- This is the lower half of a removable crash cage round a 20 g indoor quadcopter. The craft stands on it, and after a tumble must roll back onto it.
- Datum: centre of the floor, z up.
- Body: four ribbed pins point down on a 34 mm square, 2.28 mm over the ribs and 2.1 mm long. The leg ends above them, 3.6 × 4.0 mm, rest at z = 2.2.
- Upper half: meets this one at z = 23.5. Its four bands, centred on the diagonals, are about 28 mm long, 0.9 mm thick and of 47.5 mm outer radius. Inside them are eight upright holes, 1.2 mm wide and 2 mm deep, at radius 44.8 mm and 12° either side of each diagonal.
- Both joints are pushed together and pulled apart by hand.
- The craft's centre of mass is near z = 20.
- Worst load: a 2 m fall, 0.4 J.
- 100,000 a year, from moulds without slides.

The craft must stand flat yet roll upright, so the basket curves in from the waist on a 17 mm radius and runs into a much flatter 40 mm one. A full hemisphere would lift the waist to 47.5 mm and leave nothing to stand on.

It is injection moulded in PA6, which is tough enough for thin ribs that must bend in a fall: 1.2 mm wide and 0.9 mm thick. A base ring links four 6 mm pads, whose 2.2 mm holes grip the feet by 0.08 mm on the diameter. Ribs run from the pads up to the waist bands, and short struts from the ring to four arches.

Eight pegs, 1.8 mm tall with six ribs each, press into the upper half with the same 0.08 mm. Their bosses are cored from below to leave 0.8 mm, so they don't sink. The small windows lean toward one mould half and the large openings toward the other, so no slide is needed.

CAD program (CadQuery, mm):

```python
"""Lower cage, z up, drawn from the centre of its waist, which lies WAIST_Z over the floor."""

import math
import cadquery as cq

SHUT_OFF = 3
MOTOR_PITCH = 34
MOTOR_R = MOTOR_PITCH / math.sqrt(2)
WAIST_Z = 23.5
CAGE_R = 47.5
KNEE_R, KNEE_ANGLE, BASE_R = 17, 43, 40  # the basket's profile: a tight arc from the waist, then a wide one
RIB_W, RIB_T = 1.2, 0.9
BAND_H = 2.1
ARCH_HALF = 22.7
ARCH_RISE = 29.2  # on the hemisphere, before the basket is flattened
CORNER = 1.2  # set-back of the rounded corners between ribs
HUB_R = 5.4
RING_R = 23.5
LUG_R, LUG_SPREAD, LUG_D, LUG_H, LUG_BLEND = 44.8, 12, 4, 2, 1.4
LUG_CORE_D = 2
PEG_HOLE_D = 1.2
CUP_D, CUP_H = 6, 2.2
PEG_H, PEG_RIBS = 1.8, 6
FOOT_HOLE_D = 2.2
KNURL_GRIP, KNURL_PLAY = 0.08, 0.1  # on the diameter, the ribs of a peg or foot stand into their hole (about 10 N each), and the land between them clears it
WALL = 0.8


def slope(degrees):
    return math.tan(math.radians(degrees))


def polar(r, angle, z=0, across=0):
    """A point at radius r on the ray at that angle, moved sideways by across."""
    c, s = math.cos(math.radians(angle)), math.sin(math.radians(angle))
    return cq.Vector(r * c - across * s, r * s + across * c, z)


def arms(r, z):
    """Four places on the diagonals, each with its x pointing outward."""
    return cq.Workplane("XY", origin=(0, 0, z)).polarArray(r, 45, 360, 4)


def quarters(shape):
    """The shape in all four quarters of the cage."""
    return [shape.rotate(cq.Vector(0, 0, 0), cq.Vector(0, 0, 1), 90 * k) for k in range(4)]


MID_R = CAGE_R - RIB_T / 2
KNEE_CENTRE = cq.Vector(CAGE_R - KNEE_R, 0, 0)
BASE_CENTRE = KNEE_CENTRE + polar(KNEE_R - BASE_R, -KNEE_ANGLE)
LUG_ANGLES = [45 + 90 * k + side * LUG_SPREAD for k in range(4) for side in (-1, 1)]


def dome(inset=0):
    """The solid over the lower half's surface."""
    knee, base = KNEE_R - inset, BASE_R - inset
    end = BASE_CENTRE + polar(base, -82)
    return (
        cq.Workplane("XZ")
        .moveTo(CAGE_R - inset, 0)
        .threePointArc(KNEE_CENTRE + polar(knee, -KNEE_ANGLE / 2), KNEE_CENTRE + polar(knee, -KNEE_ANGLE))
        .threePointArc(BASE_CENTRE + polar(base, -(KNEE_ANGLE + 82) / 2), end)
        .lineTo(0, end.y)
        .lineTo(0, 0)
        .close()
        .revolve(360, (0, 0, 0), (0, 1, 0))
    )


def on_sphere(y, z):
    return cq.Vector(math.sqrt(MID_R**2 - y * y - z * z), y, z)


def draped(p):
    """A point of the hemisphere, let down onto the basket."""
    r = math.hypot(p.x, p.y)
    knee = r > KNEE_CENTRE.x + (KNEE_R - RIB_T / 2) * math.cos(math.radians(KNEE_ANGLE))
    centre, radius = (KNEE_CENTRE, KNEE_R) if knee else (BASE_CENTRE, BASE_R)
    depth = math.sqrt(max((radius - RIB_T / 2) ** 2 - (r - centre.x) ** 2, 0)) - centre.y
    return cq.Vector(p.x, p.y, -math.copysign(depth, p.z))


def arch_size(side):
    """Half width and rise of an arch's outer (side 1) or inner (side -1) edge."""
    stretch = (draped(on_sphere(0, ARCH_RISE + 0.5)) - draped(on_sphere(0, ARCH_RISE - 0.5))).Length
    return ARCH_HALF + side * RIB_W / 2 * math.cos(math.asin(ARCH_HALF / MID_R)), ARCH_RISE + side * RIB_W / 2 / stretch


def cutter(sides, eye, look):
    """A tapered plug through an outline of several sides, whose gaps are closed by rounded corners.
    The wall at each point aims at eye(point); the plug's ends are square to look."""
    wires = []
    for level in (min(p.dot(look) for side in sides for p in side) - 2, CAGE_R + 1):
        edges = [
            cq.Edge.makeSpline(
                [p + (p - eye(p)) * ((level - p.dot(look)) / (p - eye(p)).dot(look)) for p in side],
                parameters=list(range(len(side))),
            )
            for side in sides
        ]
        ring = []
        for a, b in zip(edges, edges[1:] + edges[:1]):
            start, end = a.endPoint(), b.startPoint()
            pull = (end - start).Length * 0.4
            ring += [a, cq.Edge.makeBezier([start, start + a.tangentAt(1) * pull, end - b.tangentAt(0) * pull, end])]
        wires.append(cq.Wire.assembleEdges(ring))
    return cq.Solid.makeLoft(wires, True)


def windows():
    """The eight windows between the ribs. Their walls all lean toward the mould's cavity."""
    half, rise = arch_size(1)
    w = RIB_W / 2
    crest = RING_R + w
    crest_z = math.sqrt(MID_R**2 - crest**2)
    band_z = BAND_H / abs(draped(on_sphere(0, 1)).z)
    first, last = math.acos(w / half), math.asin(band_z / rise)
    arch = [on_sphere(half * math.cos(t), rise * math.sin(t)) for t in (first + (last - first) * k / 12 for k in range(13))]

    def rib(z):
        return polar(on_sphere(-w, z).x, 45, z, -w)

    def level(z, angle):
        return polar(on_sphere(0, z).x, angle, z)

    def eye(p):
        inward = (MID_R - math.hypot(p.x, p.y)) / (MID_R - crest)
        return polar(HUB_R + 3 + inward * (crest - HUB_R), 22.5, inward * (crest - HUB_R) * 1.8)

    sides = [
        cq.Edge.makeThreePointArc(on_sphere(w, crest_z), on_sphere(w, (crest_z + rise) / 2), arch[0]),
        cq.Edge.makeSpline(arch),
        cq.Edge.makeThreePointArc(arch[-1], level(band_z, 37), rib(band_z)),
        cq.Edge.makeThreePointArc(rib(band_z), rib(rise), rib(crest_z)),
        cq.Edge.makeThreePointArc(rib(crest_z), level(crest_z, 22.5), on_sphere(w, crest_z)),
    ]
    backs = [CORNER, CORNER * 1.4, CORNER, CORNER, CORNER]
    outline = []
    for side, start, end in zip(sides, backs, backs[1:] + backs[:1]):
        length = side.Length()
        run = length - start - end
        outline.append([draped(side.positionAt((start + run * k / 10) / length)) for k in range(11)])
    one = cutter(outline, eye, polar(1, 22.5, -1.1).normalized())
    return quarters(one) + quarters(one.mirror("XZ"))


def openings():
    """The four large openings under the arches. Their walls lean toward the mould's core."""
    half, rise = arch_size(-1)
    sides = [
        [draped(on_sphere(half * math.cos(t), rise * math.sin(t))) for t in (math.radians(start + 8 * k) for k in range(13))]
        for start in (-13, 97)
    ]
    return quarters(cutter(sides, lambda p: cq.Vector(CAGE_R / 2, 0, 0), cq.Vector(1, 0, 0)))


def lug_columns(height):
    """The outlines of the eight joint bosses, each blended into its band, drawn from the waist with the shut-off angle."""
    edge = LUG_D / 2 + LUG_BLEND
    band = math.sqrt((CAGE_R - RIB_T - LUG_BLEND) ** 2 - edge**2) - LUG_R + RIB_T / 3  # the blend starts here, and runs out within the band's wall
    outlines = []
    for z in (0, height):
        half = LUG_D / 2 + (z - LUG_H) * slope(SHUT_OFF)
        outlines.append(
            cq.Workplane("XY", origin=(LUG_R, 0, -z))
            .moveTo(0, half)
            .threePointArc((-half, 0), (0, -half))
            .lineTo(band, -half)
            .tangentArcPoint((edge - half, half - edge))
            .lineTo(LUG_D, -edge)
            .lineTo(LUG_D, half)
            .close()
            .val()
        )
    column = cq.Solid.makeLoft(outlines, True)
    one = column.rotate(cq.Vector(0, 0, 0), cq.Vector(0, 0, 1), 45 + LUG_SPREAD)
    return quarters(one) + quarters(one.mirror("XZ"))


def lugs():
    """The eight joint bosses inside the waist bands."""
    return dome(RIB_T / 2).intersect(cq.Compound.makeCompound(lug_columns(LUG_H)))


def lug_places(z=0):
    return cq.Workplane("XY", origin=(0, 0, z)).pushPoints([polar(LUG_R, a).toTuple()[:2] for a in LUG_ANGLES])


def ring_opening():
    return cq.Solid.makeCone(
        RING_R - RIB_W / 2 + 0.3, RING_R - RIB_W / 2 - 0.3, 12, pnt=cq.Vector(0, 0, RIB_T - WAIST_Z - 6)
    )


def cups():
    """Four round pads on the base ring, which take the feet."""
    return arms(MOTOR_R, -WAIST_Z).circle(CUP_D / 2).extrude(CUP_H).faces("<Z").edges().fillet(0.3)


def foot_holes():
    r = FOOT_HOLE_D / 2
    hole = (
        cq.Workplane("XZ")
        .polyline([(0, 0), (r, 0), (r, CUP_H - 0.3), (r + 0.3, CUP_H), (0, CUP_H)])
        .close()
        .revolve(360, (0, 0, 0), (0, 1, 0))
        .val()
    )
    return arms(MOTOR_R, -WAIST_Z).eachpoint(lambda loc: hole.moved(loc), True)


def knurled_pin(hole_d, length, ribs):
    """A pin with a straight knurl and a lead-in, for a hole of that size."""
    crest, root, lead_in = (hole_d + KNURL_GRIP) / 2, (hole_d - KNURL_PLAY) / 2, 0.3
    return (
        cq.Workplane("XY")
        .polyline([polar(root if k % 2 else crest, 180 * k / ribs) for k in range(2 * ribs)])
        .close()
        .extrude(length)
        .intersect(cq.Workplane(obj=cq.Solid.makeCone(crest - lead_in + length, crest - lead_in, length)))
    )


def pegs():
    """The pegs that join the two halves."""
    pin = knurled_pin(PEG_HOLE_D, PEG_H, PEG_RIBS).val()
    return lug_places().eachpoint(lambda loc: pin.moved(loc), True)


def lug_cores():
    """Cores out the undersides of the bosses."""
    core = cq.Solid.makeCone(LUG_CORE_D / 2 + 0.1, LUG_CORE_D / 2, BAND_H - WALL)
    return lug_places(-BAND_H).eachpoint(lambda loc: core.moved(loc), True)


cage = dome().cut(dome(RIB_T)).cut(cq.Workplane(obj=ring_opening()))
for gap in windows() + openings():
    cage = cage.cut(cq.Workplane(obj=gap))

result = cage.union(lugs()).cut(lug_cores()).union(pegs()).union(cups()).cut(foot_holes())
```
